A finger lever locks each folding arm of a drone by pulling a pin against springs. Its pivot, the datum, is a 3 mm dowel, 14 mm long, across the head of an 8 mm pin that ends 3.4 mm above it; 5.5 mm below, square to the pin, lies an acetal washer 15 mm across, against which the shut lever must hold 330 N and stay shut by itself. The arm, a 16 mm tube, crosses the pin's axis 14.5 mm below the pivot and rises at 29° from the washer's plane on the side where the lever lies down. Opening it must let the washer come at least 1.5 mm nearer to the pivot and then end at a firm stop, with no more than 15 N at the fingertip. There are four to an aircraft, 8,000 a year.

The lever is its own cam: a 4.2 mm radius set 1.35 mm off the pivot. Shut, it stands 15° past its high point, so the springs hold it down. Opened by 120°, it gives back 1.35 x (cos 15° - cos 105°) = 1.65 mm. A 43 mm handle should keep the finger force near 12 N, an estimate still to be tested.

Die casting in A380 forms cam, fork and handle at once; only the pivot hole is reamed, through both cheeks in line. The fork is 8.3 mm wide for the 8 mm pin, in a lever 15 mm wide. The dowel bears on 2.85 mm of each cheek: 330 / (2 x 3 x 2.85) = 19 MPa.

A hood closes over the pin's head, and its edge meets the pin at 120°, which makes the stop without another part. When shut, a small foot under the handle rests on the tube. The tip curls up for the finger, and two windows take out weight.

The model, in build123d:

```python
"""Locking lever."""

import math
from build123d import *

DRAFT = 1  # degrees
ARM_SWEEP = 32
FOLD_RISE = 9  # a folded front arm rises by this over the rear hinge, a rear one dips under the front hinge
ARM_WAY = Vector(math.sin(math.radians(ARM_SWEEP)), math.cos(math.radians(ARM_SWEEP)), 0)
HINGE_AXIS = (ARM_WAY + Vector(-math.cos(math.radians(FOLD_RISE)), 0, math.sin(math.radians(FOLD_RISE)))).normalized()
ARM_RAKE = 90 - ARM_WAY.get_angle(HINGE_AXIS)  # of the arm against the hinge's face
ROOT_Z = (-5, 8)
PIN_D = 8
PIN_PLAY = 0.04
SHIM = (8.2, 15, 1)  # acetal: the cam slides on it, and a finger works the lever with about 12 N
CAM_R = 4.2
CAM_THROW = 1.35
CAM_PAST = 15
CAM_PIN = 3
CAM_Z = ROOT_Z[1] + SHIM[2] + CAM_R + CAM_THROW * math.cos(math.radians(CAM_PAST))
LEVER_L, LEVER_W, LEVER_T, LEVER_DROP, LEVER_FORK, LEVER_OPEN = 43, 15, 4, 1.3, 8.3, 120
HOOD_R = (4.9, 6.2)  # the lever's hood over the pin's head; its edge meets the pin when the lever is open
TUBE_D = 16
X = Vector(1, 0, 0)
Y = Vector(0, 1, 0)
BASE = (Align.CENTER, Align.CENTER, Align.MIN)
CUT, KEEP = Mode.SUBTRACT, Mode.INTERSECT
SIDE = Plane((0, 0, 0), x_dir=X, z_dir=-Y)  # sketches in x and z


def slope(depth, degrees=DRAFT):
    return depth * math.tan(math.radians(degrees))


def polar(radius, count, start=0):
    return [(radius * math.cos(a), radius * math.sin(a)) for a in (math.radians(start + 360 * k / count) for k in range(count))]


def both_sides(half):
    """A symmetric run of corners from those with a positive first figure."""
    return [*half, *[(-p[0], *p[1:]) for p in reversed(half) if p[0]]]


def about_x(half):
    """A symmetric run of corners from those on the left."""
    return [*half, *[(p[0], -p[1], *p[2:]) for p in reversed(half) if p[1]]]


def anticlockwise(corners):
    area = sum(a[0] * b[1] - a[1] * b[0] for a, b in zip(corners, [*corners[1:], corners[0]]))
    return [c[:2] for c in (corners if area > 0 else reversed(corners))]


def outline(corners, radius=0, on=Plane.XY):
    """A polygon with round corners; a corner's third figure is its own radius."""
    with BuildSketch() as sketch:
        Polygon(*anticlockwise(corners), align=None)
        for c in corners:
            if r := c[2] if len(c) > 2 else radius:
                fillet(sketch.vertices().sort_by_distance((*c[:2], 0))[0], r)
    return on * sketch.sketch


def panel(xs, ys, radius=0, on=Plane.XY):
    return outline([(xs[0], ys[0]), (xs[1], ys[0]), (xs[1], ys[1]), (xs[0], ys[1])], radius, on)


def sector(inner, outer, middle, angle, on=Plane.XY):
    with BuildSketch() as sketch:
        Circle(outer)
        Circle(inner, mode=CUT)
        Polygon((0, 0), *[polar(2 * outer, 1, middle + s * angle / 2)[0] for s in (-1, 0, 1)], align=None, mode=KEEP)
    return on * sketch.sketch


def level(z):
    return Plane.XY.offset(z)


def across(x):
    """Sketches in y and z."""
    return Plane.YZ.offset(x)


def posts(places, way, d, length, draft=0, mode=Mode.ADD):
    """Round bosses or holes that start at these places and narrow by the draft."""
    with Locations(*[Plane(Vector(p), z_dir=way) for p in places]):
        if draft:
            Cone(d / 2, d / 2 - slope(length, draft), length, align=BASE, mode=mode)
        else:
            Cylinder(d / 2, length, align=BASE, mode=mode)


def holes(places, way, d, depth, draft=0):
    posts(places, way, d, depth, draft, CUT)


def spread(sketch, below, above, mode=Mode.ADD, draft=DRAFT):
    """Extrudes a sketch on the parting line both ways, with draft."""
    extrude(sketch, amount=above, taper=draft, mode=mode)
    extrude(sketch, amount=-below, taper=draft, mode=mode)


PIN_R = (PIN_D - PIN_PLAY) / 2
LEVER_CURL = [(LEVER_L - 9, 0), (LEVER_L, 4.5)]  # the finger tip's middle line
HOOD_ANGLE = 180 + math.degrees(math.acos(PIN_R / HOOD_R[0])) - ARM_RAKE - LEVER_OPEN


def lever_fork():
    """The room for the pin's head: open below and behind, and under the hood."""
    r, (x, z), low = HOOD_R[0], polar(HOOD_R[0], 1, HOOD_ANGLE)[0], -5
    with BuildPart() as fork:
        with BuildSketch(SIDE):
            with Locations((0, LEVER_DROP)):
                Circle(r)
            Polygon((-8, low), (r + slope(LEVER_DROP - low), low), (r, LEVER_DROP), (x, LEVER_DROP + z), (x - 0.1, LEVER_DROP + r), (-8, LEVER_DROP + r), align=None)
        extrude(amount=LEVER_W, both=True)
        flanks = [(LEVER_FORK / 2 + slope(LEVER_DROP + r - low, 0.6), low), (LEVER_FORK / 2, LEVER_DROP + r)]
        extrude(outline(both_sides(flanks), on=across(0)), amount=10, both=True, mode=KEEP)
    return fork.part


def lever_casting():
    """About its handle's middle line, x along the arm; the pivot lies LEVER_DROP above the origin. The cam is CAM_PAST degrees past its high point when shut."""
    cam_x, cam_z = polar(CAM_THROW, 1, 270 - ARM_RAKE - CAM_PAST)[0]
    (x0, _), (x1, z1) = LEVER_CURL
    t, half = LEVER_T / 2, LEVER_W / 2
    tube = TUBE_D / 2 + LEVER_DROP - CAM_Z * math.cos(math.radians(ARM_RAKE))
    with BuildPart() as part:
        posts([(cam_x, -half, LEVER_DROP + cam_z)], Y, 2 * CAM_R, LEVER_W)
        extrude(Pos(0, 0, LEVER_DROP) * sector(1, HOOD_R[1], HOOD_ANGLE / 2, HOOD_ANGLE, SIDE), amount=half, both=True)
        extrude(outline([(0, -t - 0.3), (12, -t), (x0 + 0.5, 0.5 - t, 10), (x1, z1 - 0.9, 0.6), (x1 - 1, z1 + 0.7, 0.6), (x0 - 0.5, t - 0.5, 8), (12, t), (0, LEVER_DROP + 3)], on=SIDE), amount=half, both=True)
        with BuildPart(mode=Mode.PRIVATE) as plan:
            spread(outline(about_x([(x1 + 1, half - 3, 3), (x0 - 2, half - 0.05, 10), (-8, half - 0.05, 0)])), 8, 8)
        add(plan.part, mode=KEEP)
        extrude(panel((x0 - 4.5, x0 - 2.5), (-4, 4), 0.8, level(0.8 - t)), amount=tube + t - 0.8, taper=2)  # rests on the tube when shut
        add(lever_fork(), mode=CUT)
        for x in (14, 23.3):
            spread(panel((x - 3.5, x + 3.5), (-3.6, 3.6), 1.5), 4, 4, CUT, -3)
    return part.part


with BuildPart() as part:
    add(lever_casting())
    holes([(0, -LEVER_W, LEVER_DROP)], Y, CAM_PIN + 0.1, 2 * LEVER_W)

result = part.part
```
